Inner wall of a rack's front upright, holding gear in 44 units of 48 mm. Datums: bay face, latch face, mid-height.

- Post: inner faces 9.4 mm ahead and 216.6 back, outer wall 28.25 outboard; deck to header 2122.
- Latches: openings 14 x 18, front edge on the latch face, one a unit.
- Support rails, 2 mm thick, must stay out of the bay: 30 x 10 slots 173.6 back, 12 above and below each unit's middle; thread-forming screws 144.6 back, M6 at each unit (5.4 hole), M5 between (4.5).
- Flat for a 48 wide label behind the latches.
- Brace: M6 screws, 5 Nm, units 18 to 27, 93.6 back and 9.5 low, 121.6 back and 9.5 high.
- M8 bolts behind: socket access 123.6 back, ±974 and ±1030.
- Front edge: nine 5.5 mm sheet screws, 10.75 outboard, every 240 from -1019.

Load 3.9 kN. 4,000 a year, both hands.

Nearly everything here is a hole at a set pitch, so I punch the rail on a turret from one datum and then fold it. DC01, 2 mm, takes the forming.

The front 77 mm lies on the bay face and holds the latch openings and the label. Over the next 11 mm the sheet steps back 2 mm, so a 2 mm support rail ends flush with the bay. Two shallow bends make the step.

Plain 2 mm sheet would give an M6 screw two turns. Tapped collars, drawn 1.5 mm out of the back, give the brace screws 3.5. The 34 x 22 mm openings pass an M8 nut and socket.

The rail is 225.4 mm deep, 0.6 mm less than the post's inside. Its flanges, 24 mm wide in front and 22 mm behind, lie along the post's flanges for welding. The front flange has 4.5 mm pilots for the sheet screws, in two mirrored rows, so that the rail also fits the other side upside down.

CAD program (CadQuery, mm):

```python
"""Latch rail: x = 0 on the bay face, y = 0 at the rail's front, 9.4 mm ahead of the latch face, z = 0 at mid-height."""

import math

import cadquery as cq


def both(*values):
    return [s * v for v in values for s in (-1, 1)]


HEIGHT = 2286
T = 2  # sheet of the upper frame
BEND_R, SHALLOW_R = 2.5, 12  # inside radius of bends, and of shallow air bends
SEAM = 0.3
OU, UNITS, BAY = 48, 44, 539.5  # 538 to 540 once welded, coated and labelled
STOP_Y = 995
LATCH_Y = STOP_Y - 789.6
LATCH_WINDOW = (14, 18)
RAIL_SLOT = (30, 10)  # for the hooks of support rails, at every half OU
RECESS, JOGGLE = 2, 11  # depth and run of the step behind which support rails lie, clear of the bay
M5_PILOT, M6_PILOT = 4.5, 5.4  # open rack holes for thread-forming screws, which lock and earth support rails
OU_Z = [(n - (UNITS - 1) / 2) * OU for n in range(UNITS)]
RAIL_SLOT_Z = [z + d for z in OU_Z for d in both(OU / 4)]
DECK = 100
POST_L = HEIGHT - T - DECK
POST_Z = DECK + POST_L / 2
FRONT_Y = 194
FRONT_D = 230
BAYING_Y, BAYING_Z = 135, (1005, 1055)
RAIL_L = UNITS * OU + 10
BAY_Z = DECK + RAIL_L / 2
LATCH_RAIL_Y = FRONT_Y + T
RAIL_FLANGE = 24
LATCH_LAND = 77
LATCH_RAIL_D = FRONT_D - 2 * (T + SEAM)
LATCH_SECTION = [(RAIL_FLANGE, LATCH_RAIL_D), (RECESS, LATCH_RAIL_D), (RECESS, LATCH_LAND + JOGGLE), (0, LATCH_LAND), (0, 0), (RAIL_FLANGE, 0)]
MITRE = T * math.tan(math.atan2(RECESS, JOGGLE) / 2)  # shift of the joggle's corners through the sheet
LATCH_INSIDE = [
    (RAIL_FLANGE, LATCH_RAIL_D - T),
    (RECESS + T, LATCH_RAIL_D - T),
    (RECESS + T, LATCH_LAND + JOGGLE - MITRE),
    (T, LATCH_LAND - MITRE),
    (T, T),
    (RAIL_FLANGE, T),
]
LATCH_WINDOWS = [(LATCH_Y + LATCH_WINDOW[0] / 2 - LATCH_RAIL_Y, z) for z in OU_Z]
FRONT_SLOTS = [(183, z) for z in RAIL_SLOT_Z]
FRONT_PILOTS = {M6_PILOT: [(154, z) for z in OU_Z], M5_PILOT: [(154, z + OU / 2) for z in OU_Z[:-1]]}
ACCESS = (34, 22)  # passes the head, nut and spanner of an M8 baying bolt
FRONT_ACCESS = [(BAYING_Y - T, z) for z in both(BAYING_Z[0] + BAY_Z - POST_Z, sum(BAYING_Z) / 2)]
COLLAR_H = 1.5  # sheet and collar hold 3.5 turns of M6 (5 Nm) in the rails
COLLAR_THREAD = 6
PANEL_SCREWS = [(280.5, 142 + 5 * OU * n) for n in range(9)]  # x and z in the frame
RAIL_HOLES = [(x - BAY / 2, s * (z - BAY_Z)) for x, z in PANEL_SCREWS for s in both(1)]
BRACE_Y = 595
BRACE_REACH = 312
FLAT_L = 60
FLAT_Y = BRACE_REACH - FLAT_L / 2
BRACE_HOLES = [(-14, -9.5), (14, 9.5)]  # about the middle of a flattened end
FRONT_COLLARS = [(BRACE_Y - FLAT_Y - LATCH_RAIL_Y + y, z + dz) for z in OU_Z[17:27] for y, dz in BRACE_HOLES]

# Folded sheet, with the bends rounded inside and outside
rail = (
    cq.Workplane("XY")
    .polyline(LATCH_SECTION + LATCH_INSIDE[::-1])
    .close()
    .extrude(RAIL_L / 2, both=True)
)
for radius, corners in (
    (BEND_R, (LATCH_INSIDE[1], LATCH_INSIDE[4])),
    (BEND_R + T, (LATCH_SECTION[1], LATCH_SECTION[4])),
    (SHALLOW_R, (LATCH_SECTION[2], LATCH_INSIDE[3])),
    (SHALLOW_R + T, (LATCH_INSIDE[2], LATCH_SECTION[3])),
):
    edges = [rail.edges(cq.selectors.NearestToPointSelector((x, y, 0))).val() for x, y in corners]
    rail = rail.newObject(edges).fillet(radius)

# Tapped collars, drawn up from the face of the recess
collars = (
    cq.Workplane("YZ", origin=(RECESS + T, 0, 0))
    .pushPoints(FRONT_COLLARS)
    .circle((COLLAR_THREAD + T) / 2)
    .extrude(COLLAR_H)
)

# Holes of the recess and the latch land
web_holes = (
    cq.Workplane("YZ")
    .pushPoints(FRONT_COLLARS)
    .circle(COLLAR_THREAD / 2)
    .pushPoints(FRONT_SLOTS)
    .rect(*RAIL_SLOT)
    .pushPoints(FRONT_PILOTS[M6_PILOT])
    .circle(M6_PILOT / 2)
    .pushPoints(FRONT_PILOTS[M5_PILOT])
    .circle(M5_PILOT / 2)
    .pushPoints(FRONT_ACCESS)
    .slot2D(*ACCESS, 90)
    .pushPoints(LATCH_WINDOWS)
    .rect(*LATCH_WINDOW)
    .extrude(RECESS + 2 * T)
)

# Panel screws in the flange
flange_holes = (
    cq.Workplane("XZ")
    .pushPoints(RAIL_HOLES)
    .circle(M5_PILOT / 2)
    .extrude(T, both=True)
)

result = rail.union(collars).cut(web_holes).cut(flange_holes)
```
